The carrier is the turning output of a robot joint reducer. Depths are from its output face; the cranks' line is 0°.

- Arm: 40 mm spigot, 3 mm long; 8 mm dowel at radius 29 mm, 90°; M14 bolts at radius 42 mm, 90° and 270°, and at 46.5 mm, 35° either side of those.
- Lip seal: 135 mm track, 7 to 17 mm.
- Removable bearing inner ring: 116 × 15 mm, 20.5 to 35.5 mm.
- Two cranks at radius 36 mm: 56.25 mm gears, 4 to 11 mm; 35 mm bearing cups, 22.5 to 32.5 mm, held by a 1 mm shim and a DIN 472 ring.
- Discs, 35.5 to 53.5 mm, orbiting 1.3 mm; two windows, radius 22 to 53 mm, 90° plus 2 mm per flank.
- Removable closing plate at 54 mm; joint load 25 kN sideways without slip, 38 kN in emergencies.
- Motor shaft: 22 mm clear.
- Runs in grease; 30,000 a year.

The output side must reach the closing plate through the disc windows. I forge two fan-shaped posts in one piece with the carrier, which leaves one loaded joint instead of two. The steel is 42CrMo4, quenched and tempered.

The posts span radius 24 to 51 mm. That leaves 2 mm to the windows, and 0.7 mm after the orbit. Each post end has three M10 threads, 18 mm deep. Six screws clamping with about 207 kN hold 31 kN at a friction of 0.15. Two tapered holes take pins for the emergency load and for alignment.

The gears lie in 59 mm pockets, 14 mm deep, with 1.4 mm around their tips. The bearing seat is 116.04 mm for a press fit, and is ground in line with the cup seats while the plate is pinned on. Two notches in the shoulder admit a puller.

Below the countersinks, the thinnest walls are 2 mm between the pockets and the seal track, 2 mm between dowel hole and middle thread, and 2.7 mm between the outer M14 threads and the pockets.

The model, in build123d:

```python
"""Carrier. Z = 0 is the plane between the discs; the output face is up, at Z = 44.5."""

from math import cos, radians, sin, tan
from build123d import *

LENGTH = 76
LEAD = 0.5  # lead-in of bores, seats and shaft ends
BREAK = 0.3
DRILL_POINT = 140
CENTRE_D = 28
BAND_W = 18
BAND_Z = BAND_W / 2
CRANK_R = 36
MAIN_ID = 116
MAIN_W = 15
TAPER_OD = 35
TAPER_W = 11.75
MAIN_PRESS = 0.04
MAIN_Z = BAND_Z + MAIN_W
MAIN_SEAT_D = MAIN_ID + MAIN_PRESS
CUP_SEAT_D = TAPER_OD  # K5, size for size: the load stands still on a cup, and the cup must follow its shim
WASHER = (15.2, 32, 1.25)
SHIM = (27, 34.8, 1)  # graded; one behind each cup centres the crank and preloads its bearings
CONE_Z = BAND_Z + WASHER[2]
CUP_Z = CONE_Z + TAPER_W
BORE_RING_Z = CUP_Z + SHIM[2]
BORE_RING_T, BORE_GROOVE_D, BORE_GROOVE_W = 1.5, 37, 1.6
BORE_GROOVE_Z = BORE_RING_Z + BORE_RING_T - BORE_GROOVE_W  # the preload seats the ring on the groove's far wall
MID = 31.5  # height of the plane between the discs
FACE_Z = LENGTH - MID
SLOPE_L = 1.4  # length of the 20 degree lead-ins that rubber passes
CARRIER_D = 135  # h7 register and seal track
POST_Z = 9.5  # the posts reach this far to each side of the middle
POST_IN, POST_OUT, POST_SPAN, POST_CORNER = 24, 51, 90, 6
RELIEF_W, RELIEF_DEPTH = 1.2, 0.4  # run-out of the grinding wheel
NOTCH_D, NOTCH_R, NOTCH_DEPTH = 16, 59.5, 3  # in both halves, for a puller's claws behind the main inner rings
REGISTER_D, REGISTER_DEPTH, REGISTER_EDGE = 40, 4, 0.8  # H7 register of the driven arm
THROAT_D = 36
POCKET_D, CUSP_R = 59, 3
POCKET_DEPTH = 14
OUT_M, OUT_PITCH, OUT_SINK = 14, 2, 16
OUT_THREAD_L, OUT_DRILL_L = 21, 25
OUT_MIDDLE_R, OUT_SIDE_R, OUT_SPREAD = 42, 46.5, 35
OUT_DOWEL_D, OUT_DOWEL_AT = 8, (0, 29)  # H7 for an ISO 8734 dowel
OUT_DOWEL_L = 10
REAM_STOCK, REAM_RUN = 0.2, 2  # a reamed blind hole is drilled this much smaller and deeper
SCREW_M = 10
SCREW_CORE, SCREW_THREAD_L, SCREW_DRILL_L = 8.5, 18, 23
SCREW_MIDDLE_R, SCREW_SIDE_R, SCREW_SPREAD = 34, 41, 30
DOWEL_D, DOWEL_L, DOWEL_TAPER = 6, 24, 1 / 50  # ISO 8736 taper pin
DOWEL_R, DOWEL_ANGLE = 45, 77.5  # both nearer one crank, so that the plate fits only the way round that it was ground
DOWEL_DRIVE = 0.3  # driven this far past hand tight; drawn back as far, it is free
DOWEL_TIP_Z = DOWEL_L / 2 - POST_Z
DOWEL_END_Z = DOWEL_TIP_Z + 1  # the taper runs on past the pin


def polar(r, angle):
    return (r * cos(radians(angle)), r * sin(radians(angle)))


def over_posts(middle_r, side_r, spread):
    """Two opposed groups of three places."""
    return [polar(side_r if k else middle_r, post + k * spread) for post in POST_ANGLES for k in (-1, 0, 1)]


POST_ANGLES = (90, 270)
CRANK_AT = [(CRANK_R, 0), (-CRANK_R, 0)]
OUT_AT = over_posts(OUT_MIDDLE_R, OUT_SIDE_R, OUT_SPREAD)
SCREW_AT = over_posts(SCREW_MIDDLE_R, SCREW_SIDE_R, SCREW_SPREAD)
DOWEL_AT = [polar(DOWEL_R, side * DOWEL_ANGLE) for side in (1, -1)]
NOTCH_AT = [polar(NOTCH_R + NOTCH_D / 2, post) for post in POST_ANGLES]
ON_BASE = (Align.CENTER, Align.CENTER, Align.MIN)


def point_length(d):
    return d / 2 / tan(radians(DRILL_POINT / 2))


def half_section(*corners):
    """A closed outline of (radius, height) corners, to be revolved about Z."""
    with BuildSketch(Plane.XZ) as section:
        with BuildLine():
            Polyline(*corners, close=True)
        make_face()
    return section.sketch


def blind_hole(d, depth, drill_d, drill_depth, mouth_d):
    """The room of a countersunk hole, tapped or reamed to depth, with the drill's end below it."""
    with BuildPart() as hole:
        revolve(half_section((0, 0), (mouth_d / 2, 0), (d / 2, (d - mouth_d) / 2), (d / 2, -depth), (drill_d / 2, -depth),
                             (drill_d / 2, -drill_depth), (0, -drill_depth - point_length(drill_d))), Axis.Z)
    return hole.part


def dowel_hole_r(z):
    """Radius of the one taper that runs through plate and post."""
    return (DOWEL_D + (DOWEL_TIP_Z - DOWEL_DRIVE - z) * DOWEL_TAPER) / 2


def dowel_hole(mouth_z):
    """The room of a taper pin, from its chamfered mouth up to the drill's end in the post."""
    mouth, drill, drill_z = dowel_hole_r(mouth_z + BREAK), (DOWEL_D - REAM_STOCK) / 2, DOWEL_END_Z + REAM_RUN
    with BuildPart() as hole:
        revolve(half_section((0, mouth_z), (mouth + BREAK, mouth_z), (mouth, mouth_z + BREAK), (dowel_hole_r(DOWEL_END_Z), DOWEL_END_Z),
                             (drill, DOWEL_END_Z), (drill, drill_z), (0, drill_z + point_length(2 * drill))), Axis.Z)
    return hole.part


def post_outlines(grown=0.0):
    """The two fan-shaped posts; grown, they are the discs' windows."""
    with BuildSketch() as posts:
        for post in POST_ANGLES:
            first, last = post - POST_SPAN / 2, post + POST_SPAN / 2
            with BuildLine():
                CenterArc((0, 0), POST_OUT, first, POST_SPAN)
                CenterArc((0, 0), POST_IN, first, POST_SPAN)
                for flank in (first, last):
                    Line(polar(POST_IN, flank), polar(POST_OUT, flank))
            make_face()
        fillet(posts.vertices(), POST_CORNER)
        if grown:
            offset(amount=grown)
    return posts.sketch


def pocket_outline(middle_d):
    """Both gear pockets, opening into the centre bore over rounded cusps."""
    with BuildSketch(Plane.XY.offset(FACE_Z)) as pockets:
        Circle(middle_d / 2)
        with Locations(*CRANK_AT):
            Circle(POCKET_D / 2)
        fillet([v for v in pockets.vertices() if abs(v.X) < middle_d / 2], CUSP_R)
    return pockets.sketch


def crank_bore(length):
    """The room of a cup's seat from Z = 0 up, with its lead-ins and the bore ring's groove."""
    r, groove_r, ring_at = CUP_SEAT_D / 2, BORE_GROOVE_D / 2, BORE_GROOVE_Z - POST_Z
    with BuildPart() as bore:
        revolve(half_section((0, 0), (r + LEAD, 0), (r, LEAD), (r, ring_at), (groove_r, ring_at), (groove_r, ring_at + BORE_GROOVE_W),
                             (r, ring_at + BORE_GROOVE_W), (r, length - LEAD), (r + LEAD, length), (0, length)), Axis.Z)
    return bore.part


rim, seat, register, throat, centre = (d / 2 for d in (CARRIER_D, MAIN_SEAT_D, REGISTER_D, THROAT_D, CENTRE_D))
outside = [(seat - LEAD, POST_Z), (seat, POST_Z + LEAD), (seat, MAIN_Z - RELIEF_W), (seat - RELIEF_DEPTH, MAIN_Z - RELIEF_W),
           (seat - RELIEF_DEPTH, MAIN_Z), (rim - LEAD, MAIN_Z), (rim, MAIN_Z + LEAD), (rim, FACE_Z - SLOPE_L), (rim - LEAD, FACE_Z)]
floor = FACE_Z - POCKET_DEPTH
inside = [(register + REGISTER_EDGE, FACE_Z), (register, FACE_Z - REGISTER_EDGE), (register, FACE_Z - REGISTER_DEPTH),
          (throat, FACE_Z - REGISTER_DEPTH), (throat, floor), (centre + LEAD, floor), (centre, floor - LEAD), (centre, POST_Z)]
cup_seat = crank_bore(floor - POST_Z)
output_thread = blind_hole(OUT_M, OUT_THREAD_L, OUT_M - OUT_PITCH, OUT_DRILL_L, OUT_SINK)
output_dowel = blind_hole(OUT_DOWEL_D, OUT_DOWEL_L, OUT_DOWEL_D - REAM_STOCK, OUT_DOWEL_L + REAM_RUN, OUT_DOWEL_D + BREAK)
post_thread = blind_hole(SCREW_M, SCREW_THREAD_L, SCREW_CORE, SCREW_DRILL_L, SCREW_M + 2 * BREAK)
post_dowel = dowel_hole(-POST_Z)
with BuildPart() as carrier:
    revolve(half_section(*outside, *inside), Axis.Z)
    extrude(post_outlines(), POST_Z, both=True)
    extrude(pocket_outline(THROAT_D), -POCKET_DEPTH, mode=Mode.SUBTRACT)
    extrude(pocket_outline(REGISTER_D), -REGISTER_DEPTH, mode=Mode.SUBTRACT)
    with Locations(Pos(Z=POST_Z)), Locations(*CRANK_AT):
        add(cup_seat, mode=Mode.SUBTRACT)
    for places, hole in ((OUT_AT, output_thread), ([OUT_DOWEL_AT], output_dowel)):
        with Locations(*places), Locations(Pos(Z=FACE_Z)):
            add(hole, mode=Mode.SUBTRACT)
    with Locations(*SCREW_AT), Locations(Pos(Z=-POST_Z) * Rot(X=180)):
        add(post_thread, mode=Mode.SUBTRACT)
    with Locations(*DOWEL_AT):
        add(post_dowel, mode=Mode.SUBTRACT)
    with Locations(Pos(Z=MAIN_Z)), Locations(*NOTCH_AT):
        Cylinder(NOTCH_D / 2, NOTCH_DEPTH, align=ON_BASE, mode=Mode.SUBTRACT)

result = carrier.part
```
